A wire bonder has a hand lever that lifts the tool. The lever turns a long shaft beside the cast head frame. Design the block that carries this shaft; the same piece serves at the front and at the rear.

- Shaft: 5.95 mm in diameter, parallel to the frame's flat side and 18 mm from it. It turns by 90°, by hand.
- Frame wall: aluminium, 5 mm thick, and may be drilled and tapped. The two blocks stand 145 mm apart.
- Rear block: a collar runs on its front face. Behind it come a wave washer, 0.5 mm high and pressing with 25 N, and a cam. Collar and cam stand 10.5 mm apart.
- Stop: a 3 mm dowel, 8 mm from the shaft's axis toward the frame, must stand 4 mm out of the rear block's front face to meet the collar.
- A finger may push with 10 N, 23 mm from the axis, against this stop.
- Dry indoor air; 400 a year.

The shaft turns a quarter turn by hand, now and then, so a plain reamed hole in the block will do as its bearing. At 6 mm it gives the shaft 0.05 mm of play.

I saw the block from 6061 flat bar, 25 x 10 mm and 28 mm long, and anodise it. The 10 mm thickness fits between collar and cam with the 0.5 mm washer. The 25 mm width reaches from the frame to 7 mm beyond the shaft's axis.

Two 4.5 mm holes run through the width, 9 mm above and below the shaft, for M4 screws into the frame wall. They leave 3.75 mm of metal beside the bore.

The stop's hole is reamed 0.02 mm under size, so that the dowel is held by its press fit. A finger loads it with 10 N × 23 / 8 = 29 N. Only the rear block needs this hole, but I put it in both, so that there is one part to make and either can go in either place.

The model, in build123d:

```python
"""Lifter block."""

from functools import cache
from build123d import *

RIGHT = (1, 0, 0)
BACK = (0, 1, 0)
UP = (0, 0, 1)
ADD = Mode.ADD
CUT = Mode.SUBTRACT
PRESS = 0.02
FRAME_X = 44
LIFTER_X = -62


def on(at, way=UP, x=None):
    """The place at a point whose z axis points the given way."""
    return Location(Plane(origin=tuple(at), x_dir=x, z_dir=tuple(way)))


def block(x0, x1, y0, y1, z0, z1, r=0, mode=ADD, frame=Location()):
    """A block between its faces; r rounds the edges along z."""
    plane = Plane(frame * Pos((x0 + x1) / 2, (y0 + y1) / 2, z0))
    with BuildSketch(plane) as sketch:
        RectangleRounded(x1 - x0, y1 - y0, r) if r else Rectangle(x1 - x0, y1 - y0)
    return extrude(sketch.sketch, z1 - z0, dir=plane.z_dir, mode=mode)


def boss(d, spots, way, length, mode=ADD):
    with Locations(*[on(at, way) for at in spots]):
        Cylinder(d / 2, length, align=(Align.CENTER, Align.CENTER, Align.MIN), mode=mode)


def drill(d, spots, way, depth):
    boss(d, spots, way, depth, CUT)


@cache
def make_lifter_block():
    with BuildPart() as piece:
        block(-7, -FRAME_X - LIFTER_X, 0, 10, -14, 14)
        drill(6, [(0, 0, 0)], BACK, 10)
        drill(4.5, [(-7, 5, -9), (-7, 5, 9)], RIGHT, 25)
        drill(3 - PRESS, [(8, 0, 0)], BACK, 10)
    return piece.part


result = make_lifter_block()
```
